This is the inner half of a drone's arm, between the hub and a folding joint. From its inner end, two 12 mm long clamps with 30.1 mm bores grip it at 10 and 70 mm, and the joint's socket, also 30.1 mm, takes it from 276 to 317 mm, where it meets a shoulder. An M4 screw must lock it from below at 10 mm, and another from the right side at 281 mm. A rotor 735 mm from the inner end lifts with up to 147 N. Three leads run inside, loosely coiled to about 22 mm across. The arm works in rain, and 18,000 are needed a year.

The worst bending is at the outer edge of the second clamp, 76 mm from the end: 147 × 0.659 = 97 N m. The sockets fix the outside at 30 mm, so wall and alloy are mine to choose.

A 1.5 mm wall has a section modulus of 912 mm³, which gives 106 MPa. In 7075-T6 that is about a fifth of the yield strength, which leaves reserve for vibration and hard landings. The bore of 27 mm clears the coiled leads.

Drawn tube needs only sawing to 317 mm, two holes drilled in a jig, and anodising. Both holes are 4.2 mm, pierce one wall only, and lie where they weaken the tube least. The lower one sits in the middle of the first clamp, where the bending has died away. The other is in the side, at the height of the axis, where lift causes almost no bending stress.

The part in build123d (millimetres):

```python
"""Inner tube."""

from build123d import *

ROOT_CLAMP_XS = (100, 160)
ARM_D = 30
ARM_WALL = 1.5
ARM_ROOT_X = 90
TUBE_PIN_HOLE = 4.2
HINGE_X = 412
HINGE_WALL = 5
INNER_SCREW_X = -41
UP = (Align.CENTER, Align.CENTER, Align.MIN)
Y = Vector(0, 1, 0)
Z = Vector(0, 0, 1)
INNER_TUBE_L = HINGE_X - HINGE_WALL - ARM_ROOT_X
INNER_TUBE_HOLES = [((ROOT_CLAMP_XS[0] - ARM_ROOT_X, 0, -ARM_D / 2), Z, TUBE_PIN_HOLE, 4), ((HINGE_X + INNER_SCREW_X - ARM_ROOT_X, -ARM_D / 2, 0), Y, TUBE_PIN_HOLE, 4)]


def boss(at, along, d, length, mode=Mode.ADD):
    with Locations(Plane(at, z_dir=along)):
        Cylinder(d / 2, length, align=UP, mode=mode)


def bore(at, along, d, depth, lead_in=0):
    boss(at, along, float(d), depth, Mode.SUBTRACT)
    if lead_in:
        with Locations(Plane(at, z_dir=along)):
            Cone(d / 2 + lead_in, d / 2, lead_in, align=UP, mode=Mode.SUBTRACT)


d = ARM_D
wall = ARM_WALL
length = INNER_TUBE_L
drilled = INNER_TUBE_HOLES

with BuildPart() as part:
    with BuildSketch(Plane.YZ):
        Circle(d / 2)
        Circle(d / 2 - wall, mode=Mode.SUBTRACT)
    extrude(amount=length)
    for hole in drilled:
        bore(*hole)

result = part.part
```
